- Passes the force of two nested springs to the back of a sliding motor vane, and keeps the springs in line.
- Datum: the head's underside, where both springs bear.
- Outer spring: 8 outside, 6.4 inside. Inner spring: 5.7 outside, 4.5 inside. In running they push with up to 21 N together.
- Spring seat: 13.1 from the datum at the closest, 22.5 at the farthest.
- Vane: 4.7 thick, with a notch 9.8 long that locates the head behind a lip 1.8 high.
- Rotor pocket around it: 9 wide.
- Moves about 5 with the vane, six times a turn at 300 rpm, in oil.
- 32 in each motor, 19,200 a year.

At 19,200 a year this should be one blow in a cold header, not a turned part. The steel is C10C, case-hardened to stand the springs' rubbing and then tumbled.

A 4.2 mm stem is the wire itself and fits the inner spring with 0.15 mm to spare all round. The head is 7.8 mm across, enough to bear on both springs yet free in the 9 mm pocket and the 9.8 mm notch. It is 2 mm thick, just over the height of the vane's lip. Its volume equals about 1.6 wire diameters of stem, which one blow can gather without buckling the wire.

The stem is 9 mm long. It guides the inner spring over a good part of its length and still stops 4 mm short of the seat when the vane is right in. Edges at the stem's end, the neck and the crown are rounded at 0.5 mm.

The part in CadQuery (millimetres):

```python
"""Spring button."""

import cadquery as cq

BUTTON_D, BUTTON_T, STEM_D, STEM_L, BUTTON_EDGE = 7.8, 2, 4.2, 9, 0.5

button = cq.Workplane("XY").circle(BUTTON_D / 2).extrude(BUTTON_T)
stem = cq.Workplane("XY").circle(STEM_D / 2).extrude(-STEM_L)

# both ends of the stem, and the crown of the button
stem_ends = cq.selectors.RadiusNthSelector(0)
crown = cq.selectors.StringSyntaxSelector(">Z")

result = button.union(stem).edges(stem_ends + crown).fillet(BUTTON_EDGE)
```
